We need a shield that sheds falling stones forward, away from the foot of a drilling rig's boom support. It lies on two upright steel ribs, 9.5 mm thick, whose inner faces stand 90 mm either side of the centre line.

Take as datum the point on the centre line where the ribs' top edges meet the support's flat front face. From there the edges run level for 250 mm forward, turn down over a corner of 8 mm radius, and slope straight to a point 550 mm forward and 244 mm down. Ribs and support are weldable steel and get painted with your part. Nothing stands close above it; beside its rear 130 mm, other parts begin 175 mm from the centre line. It lives in water and rock dust, and people climb past it. 60 a year.

One strip can follow both slopes of the ribs, so I fold it from 6.35 mm S235 with a single bend of about 39°. Two plates would need a weld along the ridge, just where stones land. The inner bend radius is 8 mm, the same as the ribs' corner, so the sheet lies down on them all the way.

It is 220 mm wide. The ribs' outer faces are 199 mm apart, which leaves about 10 mm outside each for a fillet weld. The rear edge butts against the support and is welded there too. At the front the sheet runs 20 mm past the ribs, measured level, so stones drop off clear of their ends. Laser cutting and one press-brake stroke need no tooling at 60 a year. The cut edges are broken by 0.3 mm on both faces, for hands and for the paint. That alone would leave the two free front corners square, with a sharp edge through the sheet's thickness where people climb past. So the laser rounds them to a 10 mm radius, which ends about 16 mm ahead of the ribs, measured along the slope, and takes nothing from the welds' ledge.

CAD program (FreeCAD, mm):

```python
"""Nose guard. x runs to the rear and z up; the brief's datum lies at (-200, 0, 1345)."""

import math

import FreeCAD as App
import Part
from FreeCAD import Vector

T6 = 6.35
BEND = 8  # inner radius
EDGE_BREAK = 0.3  # chamfer on the cut edges of plates and tubes too large to tumble
SUPPORT_X = -200
WIDTH = 220

# The section of the folded sheet: the lower face follows the path, the metal lies above it
front = Vector(-770, -WIDTH / 2, 1085)
corner = Vector(-450, -WIDTH / 2, 1345)
rear = Vector(SUPPORT_X, -WIDTH / 2, 1345)
slope = math.atan2(corner.z - front.z, corner.x - front.x)
centre = corner + Vector(BEND * math.tan(slope / 2), 0, -BEND)


def normal(angle):
    """The upward normal of the sheet where it climbs at this angle."""
    return Vector(-math.sin(angle), 0, math.cos(angle))


inner = [centre + normal(a) * BEND for a in (slope, slope / 2, 0)]
outer = [centre + normal(a) * (BEND + T6) for a in (slope, slope / 2, 0)]
front_top = front + normal(slope) * T6
rear_top = rear + normal(0) * T6

section = Part.Wire([
    Part.LineSegment(front, inner[0]).toShape(),
    Part.Arc(*inner).toShape(),
    Part.LineSegment(inner[2], rear).toShape(),
    Part.LineSegment(rear, rear_top).toShape(),
    Part.LineSegment(rear_top, outer[2]).toShape(),
    Part.Arc(*reversed(outer)).toShape(),
    Part.LineSegment(outer[0], front_top).toShape(),
    Part.LineSegment(front_top, front).toShape(),
])
part = Part.Face(section).extrude(Vector(0, WIDTH, 0))

# the free front corners, which people climb past
corners = [e for e in part.Edges if abs(e.Length - T6) < 1e-3 and e.CenterOfMass.x < front.x]
part = part.makeFillet(10, corners)

# the outline of both faces, without the edges through the thickness and the seams of the bend
rims = []
for e in part.Edges:
    through = abs(e.Length - T6) < 1e-3
    seam = abs(e.Length - WIDTH) < 1e-3 and e.CenterOfMass.x < SUPPORT_X - 1
    if not through and not seam:
        rims.append(e)
part = part.makeChamfer(EDGE_BREAK, rims)

result = part
Part.show(result)
```
